Twelve coils have to be linked into a three-phase star at the rear of a motor's stator: four in series for each phase, 7.3 A continuous, 26 A for two seconds, on a 560 V bus. Design the piece that carries the links.

It rests on a flat plastic guide; that plane and the shaft axis are the datum, with angles seen from the rear. Wires of Ø1.0 come up in pairs every 30°, 37.7 mm out and 3.5 mm to either side. Pegs of Ø1.4 stand at radius 40.4, at 0°, 90°, 180° and 270°, and rise 1.5 mm.

Three phase leads of 1.5 mm² are soldered in at radius 31, at 104°, 118° and 132°. Two sensor leads pass at 78°, radius 29.6, laid in from the bore, and need 5.5 mm to any copper.

An earthed boss of Ø43.4 stands in the middle. An earthed rim, Ø85 inside, begins 1.65 mm behind the datum, and an earthed wall stands 5.65 mm behind it, both give or take 0.25 mm. Live copper needs 3 mm of air to all three. The winding beside it reaches 144 °C. Yearly: 3,000.

A circuit board makes all the links and the star point in one piece, and each wire end is soldered where it comes up. I take 1.6 mm FR4 of a high-temperature grade. At 144 °C its life still has to be tested.

Bare board with holes would link nothing, so it carries four layers of 0.14 mm copper, within the 1.6 mm. The three phases cross one another, and two layers wouldn't part them without jumpers. Each link is a sector of the ring, cut clear of all other holes. It needs at least the wire's 0.79 mm² of copper, which is 5.7 mm of width. A link on one layer has 6.1 mm or more, so 0.85 mm², and 26 A warms it by some 14 K in two seconds.

All copper keeps 5.5 mm from the sensor leads, wherever they lie across their notch. That leaves the U lead's link only 2.2 mm on a face and 3.4 mm inside the board, so it runs on three layers: 2.2 + 3.4 + 2.2 = 7.8 mm. The V lead's short link runs on two.

The motor has ten poles, and all coils are wound the same way. From lead to star, U runs through the coils at 90°, 240°, 270° and 60°, V through 120°, 150°, 300° and 330°, and W through 180°, 210°, 0° and 30°. Two coils of each phase are entered at their other end, which turns their field round.

Board and copper are drawn as one body. Its faces show the outer layers; the inner two are the sketches LAYERS[1] and LAYERS[2] in the program.

The ring is Ø83 outside, so if it reaches into the earthed rim it still has 1 mm all round. That is room for bare board only: the copper ends at Ø78, (85 − 78)/2 = 3.5 mm from the rim. Its bore is Ø50, and the copper begins at Ø51: (51 − 43.4)/2 = 3.8 mm of air to the boss.

Twenty-four holes of Ø1.3 take the coil ends, with 0.15 mm of play a side, and three of Ø1.9 take the phase leads. All 27 are plated through, and measure this after plating: without it, no wire would reach the inner layers. Behind the board the earthed wall leaves 5.65 − 0.25 − 1.6 − 3 = 0.8 mm for wire ends and solder, so the coil ends are trimmed to that.

The pegs stand so near the edge that round holes would leave only 0.3 mm of board outside them. They become radial slots, 1.6 mm wide and open at the rim. Four of them at right angles still centre the ring.

For the sensor leads a notch 5 mm wide opens toward the bore at 78°.

The part in CadQuery (millimetres):

```python
"""Connection ring. z = 0 lies on the guide, and z runs to the rear. FEED_ANGLES and SENSOR_EXIT are seen from the shaft end, so the code mirrors them."""

import math
import cadquery as cq

SLOTS = 12
PEGS = 4
COIL_ENDS = [(37.7, -3.5), (37.7, 3.5)]
BOARD_PEG = (40.4, 1.4, 3)  # radius, diameter, height, of which 1.5 mm lies in the guide
BOARD_D = 83
COIL_HOLE_D = 1.3
FEED_HOLE_D = 1.9
BOARD_BORE = 50
BOARD_T = 1.6
FEED_R = 31
FEED_ANGLES = {"U": 76, "V": 62, "W": 48}  # the sequence U, V, W turns the shaft clockwise, seen from its end: IEC 60034-8
SENSOR_EXIT = (29.6, 102)  # radius and angle at which its leads pass the connection ring; copper must keep 5.5 mm away
SENSOR_NOTCH = (5, 10)  # its width in the connection ring, and in the wire guide
SENSOR_GAP = 5.5
COPPER = (51, 78, 0.14)  # bore, outside, thickness of each of the four layers
LAND_W = 0.45  # the ring of copper round each hole, on both faces
LINK_GAPS = (2.15, 1, 1, 2.15)  # from a link to the holes of the others, on each layer from the guide to the rear; on the faces that is 1.7 mm to their lands
LINK_END = 3  # degrees that a link runs on past its last hole
# The links: their layers, and the holes that they join. Coil ends count round from 0 degrees, two to a tooth, and on past 23 for a second round
LINKS = [
    ((0, 2, 3), ("U", 6)), ((1,), (7, 16)), ((2,), (17, 19)), ((1,), (18, 29)),
    ((0, 3), ("V", 8)), ((2,), (9, 11)), ((3,), (10, 21)), ((2,), (20, 22)),
    ((0,), ("W", 13)), ((2,), (12, 14)), ((0,), (15, 24)), ((2,), (25, 27)),
    ((3,), (23, 26, 28))]  # the star point


def polar(r, degrees):
    return (r * math.cos(math.radians(degrees)), r * math.sin(math.radians(degrees)))


TOOTH_ANGLES = [360 * (k - 1) / SLOTS for k in range(SLOTS)]


def on_tooth(k, u, v):
    return polar(math.hypot(u, v), TOOTH_ANGLES[k] + math.degrees(math.atan2(v, u)))


COIL_PADS = [[(-x, y) for x, y in (on_tooth(k, *end) for end in COIL_ENDS)] for k in range(SLOTS)]
FEED_PADS = {phase: polar(FEED_R, 180 - angle) for phase, angle in FEED_ANGLES.items()}
PEG_PLAY = 0.2


def sensor_notch(width):
    """Open toward the bore, so that the sensor's leads are laid in."""
    return (
        cq.Workplane("XY")
        .box(10, width, BOARD_T, centered=(False, True, False))
        .edges("|Z").fillet(1)
        .translate((SENSOR_EXIT[0] + 1.5 - 10, 0, 0))
        .rotate((0, 0, 0), (0, 0, 1), 180 - SENSOR_EXIT[1])
    )


def hole(end):
    """Radius, angle and diameter of the hole for a phase lead or a coil end."""
    if end in FEED_ANGLES:
        return (FEED_R, 180 - FEED_ANGLES[end], FEED_HOLE_D)
    u, v = COIL_ENDS[end % 2]
    return (math.hypot(u, v), 360 / SLOTS * (end // 2) + math.degrees(math.atan2(v, u)), COIL_HOLE_D)


def discs(margin, own=()):
    """Discs round all holes but a link's own."""
    others = [hole(end) for end in [*FEED_ANGLES, *range(2 * SLOTS)] if end not in own]
    round_holes = cq.Workplane("XY")
    for d in (COIL_HOLE_D, FEED_HOLE_D):
        points = [polar(r, angle) for r, angle, hole_d in others if hole_d == d]
        round_holes = round_holes.pushPoints(points).circle(d / 2 + margin).extrude(COPPER[2])
    return round_holes


def link(ends, gap):
    """A sector of the ring, cut clear of the other links' holes and of the sensor's leads."""
    angles = [hole(end)[1] for end in ends]
    start, stop = min(angles) - LINK_END, max(angles) + LINK_END
    inner, outer, middle = COPPER[0] / 2, COPPER[1] / 2, (start + stop) / 2
    own = [end if end in FEED_ANGLES else end % (2 * SLOTS) for end in ends]
    sensor_leads = (
        cq.Workplane("XY")
        .moveTo(*polar(SENSOR_EXIT[0], 180 - SENSOR_EXIT[1]))
        .circle(SENSOR_NOTCH[0] / 2 + SENSOR_GAP)
        .extrude(COPPER[2])
    )
    return (
        cq.Workplane("XY")
        .moveTo(*polar(outer, start))
        .threePointArc(polar(outer, middle), polar(outer, stop))
        .lineTo(*polar(inner, stop))
        .threePointArc(polar(inner, middle), polar(inner, start))
        .close()
        .extrude(COPPER[2])
        .cut(discs(gap, own))
        .cut(sensor_leads)
    )


def copper_layer(k):
    """The copper of a layer on one of the faces, before the holes are drilled, with a land round every hole."""
    layer = discs(LAND_W)
    for layers, ends in LINKS:
        if k in layers:
            layer = layer.union(link(ends, LINK_GAPS[k]))
    return layer


# Etched: the copper on both faces stands out; layers 1 and 2 lie inside the body
board = (
    cq.Workplane("XY")
    .circle(BOARD_D / 2)
    .circle(BOARD_BORE / 2)
    .extrude(BOARD_T - 2 * COPPER[2])
    .translate((0, 0, COPPER[2]))
    .union(copper_layer(0))
    .union(copper_layer(3).translate((0, 0, BOARD_T - COPPER[2])))
)

result = (
    board
    .cut(sensor_notch(SENSOR_NOTCH[0]))
    .polarArray(BOARD_PEG[0] + 5, 0, 360, PEGS)
    .slot2D(10 + BOARD_PEG[1] + PEG_PLAY, BOARD_PEG[1] + PEG_PLAY)
    .cutBlind(BOARD_T)
    .pushPoints([pad for pads in COIL_PADS for pad in pads])
    .circle(COIL_HOLE_D / 2)
    .cutBlind(BOARD_T)
    .pushPoints(list(FEED_PADS.values()))
    .circle(FEED_HOLE_D / 2)
    .cutBlind(BOARD_T)
)
```
